- Covers a flat box that holds a bomb-disposal robot's radio, and keeps out rain and hose water.
- The box's rim is 220 x 186 mm outside, with corners rounded 6 mm. A foam seal lies on it, squeezed to 1 mm.
- From the middle of the box, four metal stops with M4 threads stand at (±72, ±86), level with the squeezed seal.
- Two stiff bars, 11 mm wide and longer than the box, lie across the lid at x ±72. They carry an instrument tray, and their screws pass down into the stops.
- The lid bears no other load, and comes off whenever the radio is serviced.
- Low mass matters. 30 a year.

The two bars do the stiffening, since they press the lid down across its whole width. It can then be a flat sheet without folds or ribs: 2 mm of 5052, laser-cut, tumbled and anodised. It weighs 220 × 186 × 2 mm × 2.7 g/cm³ = 0.22 kg; every further millimetre would add 0.11.

The outline equals the rim's, so the seal is covered to its edge and nothing sticks out to catch. Four 4.5 mm holes let the bars' screws through, and the lid needs no screws of its own. Tightening them clamps it between bar and stop, metal on metal, so the foam is never crushed.

Between the bars 133 mm of sheet is free, and 32 mm beyond each. The seal pushes up there, so tightness at the middle of the long sides should be checked with a hose.

The model, in build123d:

```python
"""Box lid."""

from functools import cache
from build123d import *

BOX_L = 220
BOX_WALL_Y = 93
LID_T = 2
BAR_X = 72
LID_SCREW_Y = 86
AXES = {"X": (Plane.YZ, (1, 0, 0)), "Y": (Plane.XZ, (0, 1, 0)), "Z": (Plane.XY, (0, 0, 1))}
CLEAR = {2: 2.4, 3: 3.4, 4: 4.5, 5: 5.5, 6: 6.6, 8: 9}
HERE = Location()


def discs(d, centres=((0, 0),)):
    with BuildSketch(mode=Mode.PRIVATE) as sketch:
        with Locations(*centres):
            Circle(d / 2)
    return sketch.sketch


def outline(points):
    """A polygon; a third number at a corner is its radius."""
    corners = [tuple(p[:2]) for p in points]
    if sum(a[0] * b[1] - b[0] * a[1] for a, b in zip(corners, corners[1:] + corners[:1])) < 0:
        corners.reverse()
    with BuildSketch(mode=Mode.PRIVATE) as sketch:
        Polygon(*corners, align=None)
        for x, y, r in (p for p in points if len(p) > 2 and p[2]):
            fillet(sketch.vertices().sort_by_distance((x, y, 0))[0], r)
    return sketch.sketch


def oblong(x0, x1, y0, y1, r=0):
    return outline([(x0, y0, r), (x1, y0, r), (x1, y1, r), (x0, y1, r)])


def pad(sketch, a, b, axis="Z", mode=Mode.ADD, on=HERE):
    """Extrudes from a to b along an axis. Sketches lie in (y, z) for X, (x, z) for Y and (x, y) for Z."""
    plane, way = AXES[axis]
    extrude(on * Pos(Vector(way) * a) * plane.location * sketch, b - a, dir=(on * Pos(way)).position - on.position, mode=mode)


def cut(sketch, a, b, axis="Z", on=HERE):
    pad(sketch, a, b, axis, Mode.SUBTRACT, on)


def drilled(d, centres, a, b, axis="Z", on=HERE):
    cut(discs(d, centres), a, b, axis, on)


LID_SCREWS = [(i * BAR_X, j * LID_SCREW_Y) for i in (-1, 1) for j in (-1, 1)]


def box_plan():
    """The outline, the well and the two shallow side bays."""
    x, y = BOX_L / 2, BOX_WALL_Y
    return oblong(-x, x, -y, y, 6), oblong(3 - x, x - 3, -79, 79, 11), oblong(-64, 64, 5 - y, y - 5, 11)


@cache
def make_box_lid():
    with BuildPart() as lid:
        pad(box_plan()[0], 0, LID_T)
        drilled(CLEAR[4], LID_SCREWS, 0, LID_T)
    return lid.part


result = make_box_lid()
```
